The gears that turn a floor robot's side brush need a housing that keeps hair out and carries the brush's upright shaft, at 136 rpm and up to 0.2 N m; 400,000 are needed a year. Heights are from the floor and plan positions from the brush axis: the 7 mm plastic shaft passes down through a 12.3 mm hole in the robot's shell, between 20.3 and 15.5 mm, in a collar 16 mm across; under the gears' pins the shell lies at 18 mm or lower, and two screw bosses end at 26 mm, at (−18.1, 0) and (37.9, 0). Two gears 22.7 mm across turn on steel pins 2 mm thick and 20 mm long at (9.9, −9.9), from 26.2 mm up, and at (19.8, 0), from 30.3 mm up; the output gear, of the same size, starts at 26.2 mm, and a cover with the motor closes the top at 40.3 mm.

The shafts lie on the corners of a 14 mm square, so a round cup, 47.6 mm across, wraps them closely and is simple to tool. It is moulded in nylon, which is tough and runs well against a plastic shaft.

A nose 12 mm across reaches down to 17.3 mm into the shell's hole. Its bore gives the shaft 8.7 mm of bearing, with 0.2 mm of play, and needs no separate bush.

The pins press into blind bosses under the floor, so no grease escapes there. The upper gear's pin also has a post 4.1 mm high, which carries that gear at its level.

Two ears 2 mm thick take the mounting screws. They are 56 mm apart, so stall torque loads each with only 0.2/0.056 = 3.6 N. Two bosses on the rim take the cover's screws. Walls are 1.4 to 1.9 mm thick, with draft inside and out.

The part in FreeCAD (millimetres):

```python
"""Brush gear case."""

import math
import FreeCAD as App
import Part
from FreeCAD import Vector

THIN = 2
DRAFT, RIB_DRAFT = 1, 0.6
BOSS = 6.8
CLEAR = 3.2
SMALL_BOSS = 5.4
SMALL_PILOT = 1.75
PIN = 2
PIN_PLAY = 0.1
PRESS = 0.05
# Gears: module, teeth, shift
PINION = (0.5, 12, 0.3)
BRUSH_WHEEL = (0.5, 44, -0.3)
BRUSH_SHAFT = 7
BRUSH_NOSE = 12
BRUSH_NOSE_Z = 17.3
BRUSH_CASE_R = 23.8
BRUSH_CASE_Z = 24
BRUSH_SEAM = 40.3
BRUSH_EAR_R = 28
BRUSH_LEVEL = 4.1
BRUSH_PIN_LENGTH = 20
BRUSH_PIN_FOOT = BRUSH_SEAM + 1 - BRUSH_PIN_LENGTH


def polar(radius, angle, centre=(0, 0)):
    return centre[0] + radius * math.cos(math.radians(angle)), centre[1] + radius * math.sin(math.radians(angle))


def apart(a, b):
    """Centre distance of two gears."""
    return a[0] * (a[1] + b[1]) / 2


BRUSH_CENTRE = (apart(BRUSH_WHEEL, PINION) / math.sqrt(2), 0)
BRUSH_TRAIN = [polar(BRUSH_CENTRE[0], angle, BRUSH_CENTRE) for angle in (180, 270, 0, 90)]
BRUSH_EARS = [polar(BRUSH_EAR_R, angle, BRUSH_CENTRE) for angle in (0, 180)]
BRUSH_COVER_SCREWS = [polar(BRUSH_CASE_R + 1.6, angle, BRUSH_CENTRE) for angle in (-45, 45)]


def disc(diameter, spot, start, end, draft=DRAFT, seam=0):
    """A round boss or hole from one level to another, widest at its start; seam is the angle of its seam line."""
    radius, height = diameter / 2, abs(end - start)
    base, way = Vector(spot[0], spot[1], start), Vector(0, 0, end - start)
    if draft == 0:
        return Part.makeCylinder(radius, height, base, way)
    tip = radius - height * math.tan(math.radians(draft))
    return Part.makeCone(radius, tip, height, base, way).rotated(base, Vector(0, 0, 1), seam)


def band(right, left, radius, start, end):
    """A band drawn tight round two equal circles that lie along x."""
    (x1, y1), (x2, y2) = right, left
    a, b, c = Vector(x1, y1 - radius, start), Vector(x1 + radius, y1, start), Vector(x1, y1 + radius, start)
    d, e, f = Vector(x2, y2 + radius, start), Vector(x2 - radius, y2, start), Vector(x2, y2 - radius, start)
    outline = Part.Wire([
        Part.Arc(a, b, c).toShape(),
        Part.LineSegment(c, d).toShape(),
        Part.Arc(d, e, f).toShape(),
        Part.LineSegment(f, a).toShape(),
    ])
    return Part.Face(outline).extrude(Vector(0, 0, end - start))


floor, (_, second, first, _) = BRUSH_CASE_Z + THIN, BRUSH_TRAIN

# The seams of the wall and the screw bosses lie buried where these meet
case = disc(2 * BRUSH_CASE_R, BRUSH_CENTRE, floor, BRUSH_SEAM, seam=45)
case = case.multiFuse([
    disc(2 * BRUSH_CASE_R, BRUSH_CENTRE, floor, BRUSH_CASE_Z, 0),
    band(*BRUSH_EARS, BOSS / 2, floor, floor + THIN),
    *[disc(SMALL_BOSS, spot, floor, BRUSH_SEAM, RIB_DRAFT, angle + 180)
      for spot, angle in zip(BRUSH_COVER_SCREWS, (-45, 45))],
]).removeSplitter()
case = case.cut(disc(2 * BRUSH_CASE_R - 3.2, BRUSH_CENTRE, BRUSH_SEAM, floor))

case = case.multiFuse([
    disc(BRUSH_NOSE, (0, 0), BRUSH_CASE_Z, BRUSH_NOSE_Z, RIB_DRAFT),
    *[disc(PIN + 3, spot, BRUSH_CASE_Z, BRUSH_PIN_FOOT - 1.2) for spot in (second, first)],
    disc(PIN + 2.4, first, floor, floor + BRUSH_LEVEL),
]).removeSplitter()

holes = [disc(BRUSH_SHAFT + 2 * PIN_PLAY, (0, 0), floor, BRUSH_NOSE_Z, RIB_DRAFT)]
holes += [disc(PIN - PRESS, spot, BRUSH_PIN_FOOT, BRUSH_SEAM, 0) for spot in (second, first)]
holes += [disc(CLEAR, spot, floor, floor + THIN, 0) for spot in BRUSH_EARS]
holes += [disc(SMALL_PILOT, spot, BRUSH_SEAM, floor + 1.5, RIB_DRAFT) for spot in BRUSH_COVER_SCREWS]
for hole in holes:
    case = case.cut(hole)

result = case.removeSplitter()
Part.show(result)
```
